- Purpose: hold a small camera ahead of a quadcopter's nose block, and keep the spine tube from sliding out forwards.
- Datum: the tube's axis in the block's upright front face.
- Tube: 12 mm across, 10 mm bore, its end flush with that face.
- Fixing points in the face: two pilot holes for 2 mm screws, 12.25 mm left and right of the axis and level with it, 8 mm deep.
- Camera: 20 g, on a base 20 mm square, stuck down.
- Worst load: 17 N upwards on the front edge, when the craft lands on its nose.
- Flown outdoors in dry weather, 0 to 35 °C.
- Quantity: 25 a year.

One piece does both jobs: a flange across the tube's end and a shelf in front of it.

It is printed solid in PLA with the shelf flat on the bed, so bending the shelf pulls along the layers and not across them.

- The flange is 30.5 x 9 x 3 mm. It covers the tube from its lowest point to 3 mm above the axis, enough to stop it. Two 2.4 mm holes pass the screws.
- The shelf is 22 mm wide and reaches 30 mm from the face, which leaves 27 mm ahead of the flange for the camera.
- It is 3.3 mm thick in the middle and bevelled underneath to 1.5 mm at its free edges. At the flange, 17 N × 27 mm / 36 mm³ = 13 MPa.
- That load pries about the flange's top edge, 3 mm above the screws: 17 × 30 / 3 = 170 N, or 85 N a screw.

CAD program (build123d, mm):

```python
"""Camera mount. The origin is the spine's axis in the flange's back face."""

from build123d import *

FLANGE_W = 30.5
FLANGE_H = 9
FLANGE_T = 3
FLANGE_TOP = 3  # over the spine's axis
FLANGE_R = 2.5
FLANGE_CHAMFER = 4
SHELF_W = 22
SHELF_L = 30  # from the nose
SHELF_T = 3.3  # in the middle
SHELF_EDGE = 1.5
SHELF_R = 2.5
CAMERA_SCREW_PITCH = 24.5  # level with the spine's axis
PAN_HOLE = 2.4
FORWARD = Rot(90, 0, 0)
CAMERA_PILOTS = [Pos(side * CAMERA_SCREW_PITCH / 2, 0, 0) * FORWARD for side in (-1, 1)]

underside = FLANGE_TOP - FLANGE_H
with BuildPart() as mount:
    with BuildSketch(Plane.XY.offset(underside)) as shelf:
        Rectangle(SHELF_W, SHELF_L, align=(Align.CENTER, Align.MAX))
        fillet(shelf.vertices().group_by(Axis.Y)[0], SHELF_R)
    extrude(amount=SHELF_T)
    # The underside is bevelled to a thin edge on the three free sides
    chamfer(mount.faces().sort_by(Axis.Z)[0].edges().sort_by(Axis.Y)[:-1], SHELF_T - SHELF_EDGE)
    with BuildSketch(Plane.XZ) as flange:
        with Locations((0, underside + FLANGE_H / 2)):
            Rectangle(FLANGE_W, FLANGE_H)
        chamfer(flange.vertices().group_by(Axis.Y)[0], FLANGE_CHAMFER)
        fillet(flange.vertices().group_by(Axis.Y)[-1], FLANGE_R)
    extrude(amount=FLANGE_T)
    with Locations(*CAMERA_PILOTS):
        Hole(PAN_HOLE / 2, FLANGE_T)

result = mount.part
```
